This piece sits on the front end of a crank shaft, between the crank's arm and the round disc that visitors see. The shaft is 8 mm in diameter. Measured from its front end, the disc's back lies at 0 and the arm's front face 6 mm behind.

Two 2 mm screws come through the disc, 5.5 mm to either side of the shaft's axis and 11 mm below it. They pass through this piece and bite in the arm.

The piece shares the shaft with the arm and two rings behind it, which together give another 21 mm of seat. The worst load is 10 N across the handle's end, 378 mm in front of the shaft's end. Used indoors and turned by hand. We need one a year.

A flat disc does this job: it fills the 6 mm gap and adds its thickness to the shaft's seat. With it the seat is 27 mm long, and the handle load presses with 6 × 3,910 / (8 × 27²) = 4 MPa. Without it, 21 mm would see about 6.7 MPa.

I cut it by laser from 6 mm MDF. The bore is 8.1 mm, which leaves room for glue on the shaft. The two screw holes are 2.2 mm, so the screws slide through and draw the disc, this hub and the arm together. They are drilled after cutting.

The outside is 38 mm in diameter. That leaves 5.6 mm of MDF outside the screw holes and about 7 mm between them and the bore.

CAD program (FreeCAD, mm):

```python
"""Hub. z = 0 is its rear face, against the arm; the shaft's front end and the disc's back are at z = 6."""

import FreeCAD as App
import Part
from FreeCAD import Vector

GLUE_GAP = 0.1  # of a round seat that is glued
SHAFT_D = 8
COLLAR_D, HUB_T = 38, 6
WHEEL_SCREWS = [(-5.5, -11), (5.5, -11)]  # from the shaft's centre
WHEEL_SCREW = (2, 16, 1.4)
SCREW_PLAY = 0.2

hub = Part.makeCylinder(COLLAR_D / 2, HUB_T)
hub = hub.cut(Part.makeCylinder((SHAFT_D + GLUE_GAP) / 2, HUB_T + 2, Vector(0, 0, -1)))
for x, y in WHEEL_SCREWS:
    hub = hub.cut(Part.makeCylinder((WHEEL_SCREW[0] + SCREW_PLAY) / 2, HUB_T + 2, Vector(x, y, -1)))

result = hub
Part.show(result)
```
